Inside a motor with a 102 mm bore, a fan 84 mm across must draw its air along the armature instead of round its own blade tips, which start 20 mm from the axis; this piece closes the space in front of it, 1 to 2 mm from the blades. At the end of the bore is a register 106 mm across and 5.95 mm deep, into which the end shield's spigot reaches 5 mm, and two M5 tie rods pass through 47.5 mm from the axis on opposite sides. A 26 mm sleeve on the shaft turns in its middle, live windings lie 9 mm away, and it must come out with the armature once the shield is off; 2,000 a year.

A flat sheet with a round eye does the job. Vulcanised fibre insulates, so it is safe close to the windings, and a steel-rule die cuts the whole outline in one stroke.

The disc is 101.6 mm across, 0.2 mm clear of the bore all round. Six ears, 5 mm wide, reach out to 105.6 mm into the register. The register leaves 0.95 mm beyond the spigot and the sheet is 1 mm thick, so the shield squeezes the ears by 0.05 mm as it seats. Fibre sheet varies by about 0.1 mm either way, and at 0.9 mm it would lie 0.05 mm loose and could buzz, so only sheet that gauges 1 to 1.1 mm may be cut. No glue or screws are needed, and the baffle is free as soon as the shield is off.

The 52 mm eye leaves a ring 13 mm wide round the sleeve for the air, and its edge lies 6 mm outside the blades' inner ends. Two ears stand outside the 5.5 mm tie-rod holes, where they leave 2.5 mm of sheet instead of 0.5 mm. The ears are narrower than the holes, so the narrowest sheet is 1.3 mm, at the corners where ear and disc meet.

CAD program (OpenSCAD, mm):

```openscad
// Fan baffle. Lies over the blades' tips, so that the fan draws its air through the motor.
//
// The drive shield clamps its ears in the shell's register; with the shield off it slides out along the tie rods with the armature.

$fn = 192;

CLEAR_5 = 5.5;  // M5, ISO 273 medium
SHELL_BORE = 102;
SPIGOT_D = 106;
BAFFLE_D = SHELL_BORE - 0.4;
BAFFLE_EYE = 52;
BAFFLE_T = 1;
EARS = 6;
EAR_W = 5;
EAR_D = SPIGOT_D - 0.4;
TIE_R = 47.5;

module baffle_outline() {
    circle(d = BAFFLE_D);
    for (i = [0 : EARS - 1])
        rotate(i * 360 / EARS)
            translate([EAR_D / 2 - EAR_W, -EAR_W / 2])
                square(EAR_W);
}

module baffle() {
    linear_extrude(BAFFLE_T)
        difference() {
            baffle_outline();
            circle(d = BAFFLE_EYE);
            for (a = [0, 180])
                rotate(a)
                    translate([TIE_R, 0])
                        circle(d = CLEAR_5);
        }
}

baffle();
```
